The right upper arm of a toy robot, shoulder to elbow, swings level to close the hand: 8° outward, 15° inward. Coordinates in mm: x to the robot's left, y back from the front axle, z up from the floor.

- Hinge: upright 3 mm pin, 14 long, at x -62, y -20, fixed in a torso bracket from z 161.3 to 169.3.
- Drive: a push rod moves along x at y 6, z 194. Its end is 3.5 high and carries an upright 3.6 mm trunnion, 9.2 long, at x -70 with the arm straight.
- Forearm: its flat tongue lies against the arm at x -76.5, with a 3.9 mm peg, 4.5 long, at y -33, z 133 and a 2.9 mm hole at y -45, z 138 for a 2.6 mm thread-forming screw, which reaches 6 mm into the arm.

A child may push the hand with 12 N, 109 mm ahead of the hinge, also inward when the rod is at its stop. The outside is on show and should look like armour. Dry rooms; 100,000 a year.

All the joints lie on the torso's side and all the styling on the other, so the arm is an ABS tub, moulded open toward the torso. The upright holes and slots in its lugs need slides. Its walls are 2.3 mm. Six 1.5 mm ribs stiffen it between elbow and hinge, where the hand's load passes.

Two 2.2 mm lugs straddle the bracket with about 0.4 mm of play at each side and turn on the pin in 3.2 mm holes.

The rod runs straight while the arm swings, so the trunnion shifts almost 4 mm along the arm. Two more lugs therefore hold it in slots, 3.9 mm wide and open to the rear, which also lets the arm slide onto the rod.

The prong beside each slot is the weak spot. A 12 N push makes 12 × 109 / 29 = 45 N at the trunnion, shared by two prongs 3.55 mm wide. At 6.3 mm from the root that bends them at about 31 MPa. ABS yields near 40, so this needs a test.

At the elbow, one boss takes a screw and another the forearm's peg, which stops it turning.

The part in build123d (millimetres):

```python
"""Upper arm right."""

import functools
from math import atan2, cos, degrees, radians, sin, tan
from build123d import *

DRAFT = 1
RIB_DRAFT = 0.6
LEAD_IN = 0.4
PILOT_D = 2.1
ARM_AXIS = (62, -20)
BRACKET_Z = (161.3, 169.3)
LUG_T = 2.2
ARM_PIN_HOLE = 3.2
ROD_Z = 194
TRUNNION_X = 70
TRUNNION_D = 3.6
PRONG_X, PRONG_Y, PRONG_ROOT_Y = 64.5, -3, 2.8  # the rod opens the arm by the prongs beside its trunnion's slots
PAD = [(3, 227.5), (-12, 218.5), (-25, 195), (-24, 183), (15, 180), (22, 199), (15, 216)]
PAD_X, PAD_BOSS_X = (72.8, 85.5), 93
PAD_BOSS = [(-2, 217), (-10, 211), (-11, 193), (-4, 182), (11, 182.5), (14, 198), (7, 214)]
PAD_TAB = [(-13, 205), (-17, 182), (-13, 166), (-5, 165), (-1, 180), (-1, 205)]
BAND = [(-20, 189), (-44.5, 158, 9), (-42, 147), (-33, 136), (-13, 135, 4), (12, 158, 4), (8, 189)]
BAND_X, BAND_CHAMFERS = (76.5, 86.2), [0, 0, 0, 1, 8, 8, 0]
BAND_BOSS, BAND_BOSS_D, BAND_BOSS_X = (-22, 162), 23, 90
ELBOW = [(-41, 151), (-56, 141), (-47, 125, 4), (-23, 123.5, 12), (-20, 150, 6)]
ELBOW_X, ELBOW_DISC, ELBOW_DISC_D = 89, (-35, 136.5), 22
ARM_WALL = 2.3
ARM_RIB = 1.5
ARM_RIBS = [((-53, 134), (-45, 138)), ((-45, 138), (-33, 133)), ((-33, 133), (-21, 130)), ((-45, 138), (-22, 160)), ((-33, 133), (-3, 160)), ((-44, 152), (-14, 136))]
ELBOW_SCREW = (-45, 138)
ELBOW_PEG = (-33, 133)
ELBOW_PEG_D = 4


def spot(axis, u, v, level):
    return Vector(*{"x": (level, u, v), "y": (u, level, v), "z": (u, v, level)}[axis])


def polar(centre, radius, angle):
    return centre[0] + radius * cos(radians(angle)), centre[1] + radius * sin(radians(angle))


def slope(length, angle=DRAFT):
    return abs(length) * tan(radians(angle))


def rect(u0, u1, v0, v1, radius=0):
    return [(u0, v0, radius), (u1, v0, radius), (u1, v1, radius), (u0, v1, radius)]


def strip(start, end, width, radius=0):
    angle = degrees(atan2(end[1] - start[1], end[0] - start[0]))
    return [(*polar(point, width / 2, angle + side), radius) for point, side in ((start, -90), (end, -90), (end, 90), (start, 90))]


def outline(axis, corners, level, inset=0):
    """The closed wire, with its sides moved in by inset: one number, or one for each side."""
    count = len(corners)
    points = [Vector(*corner[:2]) for corner in corners]
    insets = inset if isinstance(inset, (list, tuple)) else [inset] * count
    ways = [(points[(k + 1) % count] - points[k]).normalized() for k in range(count)]
    hand = 1 if sum(points[k - 1].cross(points[k]).Z for k in range(count)) > 0 else -1
    at = lambda point: spot(axis, point.X, point.Y, level)
    turns = []
    for k, corner in enumerate(corners):
        before, after = ways[k - 1], ways[k]
        bend = before.cross(after).Z * hand
        straight = Vector(-after.Y, after.X) * hand * insets[k]
        point = points[k] + ((after * insets[k - 1] - before * insets[k]) / bend if abs(bend) > 1e-6 else straight)
        if len(corner) < 3 or not corner[2]:
            turns.append([at(point)])
            continue
        radius = max(corner[2] - min(insets[k - 1], insets[k]) * (1 if bend > 0 else -1), 0.3)
        half = radians(before.get_angle(after)) / 2
        crown = point + (after - before).normalized() * radius * (1 / cos(half) - 1)
        turns.append([at(point - before * radius * tan(half)), at(crown), at(point + after * radius * tan(half))])
    edges = []
    for turn, following in zip(turns, turns[1:] + turns[:1]):
        edges += [Edge.make_three_point_arc(*turn)] if len(turn) == 3 else []
        edges.append(Edge.make_line(turn[-1], following[0]))
    return Wire(edges)


def stepped(axis, corners, *levels):
    """A ruled loft of one outline through levels (place on the axis, inset)."""
    return Solid.make_loft([outline(axis, corners, level, inset) for level, inset in levels], ruled=True)


def pad(axis, corners, start, end, draft=DRAFT, inset=0, edge=0):
    """An extrusion that narrows by its draft from start to end, where its edge may be broken."""
    taper = inset + slope(end - start, draft)
    if not draft and not edge:
        return Solid.extrude(Face(outline(axis, corners, start, inset)), spot(axis, 0, 0, end - start))
    if not edge:
        return stepped(axis, corners, (start, inset), (end, taper))
    return stepped(axis, corners, (start, inset), (end - edge * (1 if end > start else -1), taper), (end, taper + edge))


def turned(axis, at, *steps):
    """A revolved form through steps (place on the axis, diameter)."""
    u, v = at
    points = [spot(axis, u, v, steps[0][0]), *(spot(axis, u + d / 2, v, level) for level, d in steps), spot(axis, u, v, steps[-1][0])]
    return Solid.revolve(Face(Wire.make_polygon(points)), 360, Axis(spot(axis, u, v, 0), spot(axis, 0, 0, 1)))


def peg(axis, at, d, root, tip, draft=DRAFT, edge=0):
    """A round boss, or the core pin of a hole: d at its tip, wider at its root."""
    way = 1 if tip > root else -1
    end = [(tip - way * edge, d), (tip, d - 2 * edge)] if edge else [(tip, d)]
    return turned(axis, at, (root, d + 2 * slope(tip - root, draft)), *end)


def bore(axis, at, d, mouth, floor, lead=LEAD_IN, draft=0):
    """A hole with a lead-in at its mouth."""
    way = 1 if floor > mouth else -1
    return turned(axis, at, (mouth, d + 2 * lead), (mouth + way * lead, d), (floor, d - 2 * slope(floor - mouth, draft)))


def socket(axis, at, d, mouth, floor):
    return bore(axis, at, d, mouth, floor, draft=RIB_DRAFT)


CUT = Mode.SUBTRACT


@functools.cache
def upper_arm_skin(wall):
    """With a wall: the room, which is open toward the torso."""
    def tub(corners, rim, face, edge):
        past = 6 * bool(wall)
        return pad("x", corners, rim - past, face - wall, inset=wall - slope(past), edge=0 if wall else edge)

    with BuildPart() as skin:
        add([tub(PAD, BAND_X[0], PAD_X[1], 0.8), tub(ELBOW, BAND_X[0], ELBOW_X, 1.4)])
        if not wall:
            add(pad("x", PAD, BAND_X[0], PAD_X[0]))
        chamfers = [wall + 0.2 + inset * (1 - wall / 12) for inset in BAND_CHAMFERS]
        add(stepped("x", BAND, (BAND_X[0] - 4 * bool(wall), wall - slope(4) * bool(wall)), (BAND_X[0] + 2 - wall / 2, wall + slope(2)), (BAND_X[1] - wall, chamfers)))
        add(stepped("x", PAD_BOSS, (PAD_X[1] - 3, wall), (PAD_BOSS_X - wall, wall + 2.4)))
        add(turned("x", BAND_BOSS, (BAND_X[1] - 3, BAND_BOSS_D + 0.3 - 2 * wall), (BAND_BOSS_X - 1.8 - wall / 2, BAND_BOSS_D - 2 * wall), (BAND_BOSS_X - wall, BAND_BOSS_D - 6 - wall)))
        add(turned("x", ELBOW_DISC, (ELBOW_X - 3, ELBOW_DISC_D + 0.2 - 2 * wall), (ELBOW_X + 0.8 - wall, ELBOW_DISC_D - 2 * wall), (ELBOW_X + 2.2 - wall, ELBOW_DISC_D - 4 - 2 * wall)))
    return skin.part


def arm_lug(plan, low, high, rim):
    blade = pad("x", rect(-45, 25, low, high), 97, 54, RIB_DRAFT, inset=-slope(30, RIB_DRAFT))
    return blade & pad("z", plan, low - 2, high + 2, 0) & (upper_arm_skin(0.7) + pad("x", rect(-45, 25, 150, 205), 50, rim - 1, 0))


def trunnion_slot(low, high):
    half = TRUNNION_D / 2 + 0.15
    return pad("z", [(TRUNNION_X - half, PRONG_ROOT_Y, 1.8), (TRUNNION_X + half, PRONG_ROOT_Y, 1.8), (TRUNNION_X + half, 16), (TRUNNION_X - half, 16)], low, high, 0)


def make_upper_arm_left():
    x, y = ARM_AXIS
    low, high = BRACKET_Z
    hinge = [(97, y - 13), (76, y - 9), (x - 6, y - 5.5, 5.5), (x - 6, y + 5.5, 5.5), (76, y + 9), (97, y + 13)]
    fork = [(97, PRONG_Y - 1.5), (PRONG_X, PRONG_Y, 2), (PRONG_X, 13, 0.8), (97, 14)]
    (y0, z0), (y1, z1) = PAD[2], PAD[1]
    along = lambda share: (y0 + (y1 - y0) * share, z0 + (z1 - z0) * share)
    with BuildPart() as arm:
        add(upper_arm_skin(0))
        add(pad("x", PAD_TAB, PAD_X[1] - 1, PAD_X[1] + 2.2, edge=0.6))
        for share in (0.04, 0.38, 0.72):  # three studs wrap the shoulder's front edge, and run on to the parting
            add(pad("x", strip(along(share), along(share + 0.26), 2.8), BAND_X[0], PAD_X[1] + 1.6, RIB_DRAFT, edge=0.5))
        add([peg("x", at, 2, PAD_BOSS_X - 1, PAD_BOSS_X + 0.6, 0, 0.3) for at in ((8.5, 197), (7, 187))])  # rivet heads
        add(upper_arm_skin(ARM_WALL), mode=CUT)
        add([pad("x", strip(*rib, ARM_RIB), PAD_BOSS_X, BAND_X[0], RIB_DRAFT, inset=-0.1) & upper_arm_skin(1) for rib in ARM_RIBS])
        add([arm_lug(hinge, z, z + LUG_T, BAND_X[0]) for z in (low - 0.3 - LUG_T, high + 0.3)])
        add([arm_lug(fork, z, z + LUG_T, PAD_X[0]) for z in (ROD_Z - 2.2 - LUG_T, ROD_Z + 2.2)])
        add([peg("z", ARM_AXIS, ARM_PIN_HOLE, low - 4, high + 4, 0), trunnion_slot(ROD_Z - 6, ROD_Z + 6)], mode=CUT)
        for at, d in ((ELBOW_SCREW, PILOT_D + 0.05), (ELBOW_PEG, ELBOW_PEG_D + 0.15)):
            add(peg("x", at, d + 3.2, ELBOW_X + 2, BAND_X[0]) & upper_arm_skin(1))
            add(socket("x", at, d, BAND_X[0], ELBOW_X - ARM_WALL), mode=CUT)
    return arm.part


with BuildPart() as arm:
    add(make_upper_arm_left().mirror(Plane.YZ))

result = arm.part
```
